Two crossed prisms turn the image for a microscope's right eye upright. This part holds them in a chamber. Origin: the entering light, which rises along z.

- Upper prism: face 26.8 x 13.5 mm, long along x, centred at (6.65, 0).
- Lower prism: face 30.8 x 15.5 mm, long along y, centred at (13.3, 7.35).
- Both faces have corners of 3 mm radius.
- Crossing: 90° within 0.5°. The faces lie close but never touch.
- Light passes at (0, 0), (13.3, 0) and (13.3, 14.7), as wide as the prisms allow.
- Straps: M2 screws at (6.65, -10.5), 13.6 mm above the upper prism's face, and at (23.8, 7.35), 15.6 mm below the lower one's.
- Chamber: M2.5 threads at (24.3, 18), (24.3, -3.5), (2.3, 15).
- Room: within 24.8 mm of (7.2, 7.4) and 11.4 mm of the origin toward 145°, the corners between them rounded to radii of 17.3 mm near (8, 32) and 11.4 mm near (-16, -2), clear of 6 mm posts at (-7.3, 10.5), (5.8, -17.5), (31.3, 6.1).
- No reflections; 10,000 a year.

An error in the crossing tilts the image by twice as much, so one part locates both prisms. Each face of a 3.6 mm plate has a pocket 1.2 mm deep, and 1.2 mm of metal keeps the glass apart. The pockets are 0.1 mm larger than the prisms. The lower prism can then turn by 0.2°, and the upper one by nearly 0.4°, as an opening breaks one of its pocket's long walls near the end. Together that is 0.6°, over the 0.5° allowed. So each prism must be pushed flat against its pocket's unbroken long wall, the upper one toward -y and the lower one toward +x, and be strapped and glued there.

Zinc die casting forms pockets, windows and posts accurately enough to use as cast. Only the two M2 threads are cut afterwards.

The windows are 13, 13 and 15 mm wide, almost the full width of the glass. Separate holes would leave slivers of 0.3 and 0.7 mm between them, too thin to cast well, so 9.5 mm wide openings join them.

A post on each face lifts its strap to the height given. The posts taper from 5.2 to 4.6 mm, to leave the die. The outline steps in around the chamber's own posts, and matt black paint stops reflections.

The part in OpenSCAD (millimetres):

```openscad
// Right prism seat.

$fn = 96;

eps = 0.01;

CLEAR = 2.9;  // M2.5
PITCH = 0.4;  // M2
PORROS = [13.5, 15.5];
PORRO_STEP = [13.3, 14.7];
PORRO_RIDGE = 0.8;
PORRO_R = 3;
SEAT_T = 1.2;
SEAT_RIM = 1.2;
SEAT_WINDOWS = [[[0, 0], 13], [[PORRO_STEP[0], 0], 13], [PORRO_STEP, 15]];  // as wide as the prisms allow: they dim the field's rim a little
SEAT_SCREWS = [[24.3, 18], [24.3, -3.5], [2.3, 15]];  // along the Porro prisms
SEAT_OUTLINE = [
    [-8, -8], [1.5, -8], [3, -13.5], [10.5, -13.5], [11.5, -9.5], [22, -9.5], [27.5, -5.5],
    [27.5, 20], [22, 24], [4.5, 24], [-1.5, 15], [-1.5, 8], [-5, 8], [-8, 5]
];
STRAP_KNEE = 3.5;
STRAP_REACH = 10.5;
STRAP_ANGLE = 7;

side = 1;
cast = false;

// Height of a strap's screw face above its prism's seat
function strap_height(i) = PORROS[i] - PORRO_RIDGE + (STRAP_REACH - STRAP_KNEE) * tan(STRAP_ANGLE);

module porro_seat(i) {
    if (i == 0)
        translate([PORRO_STEP[0] / 2, 0, SEAT_T]) children();
    else
        translate([PORRO_STEP[0], PORRO_STEP[1] / 2, 0]) rotate([180, 0, 90]) children();
}

module strap(i) {
    porro_seat(i)
        rotate([0, 0, 180 * i])
            translate([0, -STRAP_REACH, 0])
                children();
}

// Drills down from the origin; a tapped hole stands at its major diameter.
module tapped(m, depth) {
    d = m - PITCH;
    drilled = depth + 1.6 * PITCH;
    rotate_extrude()
        polygon([
            [0, eps], [m / 2, eps], [m / 2, -depth], [d / 2, -depth],
            [d / 2, -drilled], [0, -drilled - 0.3 * d]
        ]);
}

module handed(side) {
    if (side > 0)
        children();
    else
        mirror([1, 0, 0]) children();
}

module outline() {
    offset(r = -2) offset(delta = 2)
        offset(r = 2) offset(delta = -2)
            polygon(SEAT_OUTLINE);
}

module porro_pocket(width) {
    linear_extrude(SEAT_RIM + eps)
        offset(r = PORRO_R)
            square([2 * width - 0.1 - 2 * PORRO_R, width + 0.1 - 2 * PORRO_R], center = true);
}

// Strap post, standing on the rim and sunk into it by eps
module post(height) {
    rotate_extrude()
        polygon([
            [0, SEAT_RIM - eps], [2.6, SEAT_RIM - eps], [2.6, SEAT_RIM],
            [2.3, height], [0, height]
        ]);
}

module window() {
    offset(r = -0.7) offset(delta = 0.7)
        union() {
            for (w = SEAT_WINDOWS)
                translate(w[0]) circle(d = w[1]);
            translate([0, -9.5 / 2]) square([PORRO_STEP[0], 9.5]);
            translate([PORRO_STEP[0] - 9.5 / 2, 0]) square([9.5, PORRO_STEP[1]]);
        }
}

module seat() {
    difference() {
        union() {
            translate([0, 0, -SEAT_RIM])
                linear_extrude(SEAT_T + 2 * SEAT_RIM)
                    outline();
            for (i = [0, 1])
                strap(i) post(strap_height(i));
        }
        for (i = [0, 1])
            porro_seat(i) porro_pocket(PORROS[i]);
        linear_extrude(6, center = true)
            window();
        for (p = SEAT_SCREWS)
            translate([p[0], p[1], -SEAT_RIM - eps])
                cylinder(d = CLEAR, h = SEAT_T + 2 * SEAT_RIM + 2 * eps);
        if (!cast)
            for (i = [0, 1])
                strap(i)
                    translate([0, 0, strap_height(i)])
                        tapped(2, 6);
    }
}

handed(side) seat();
```
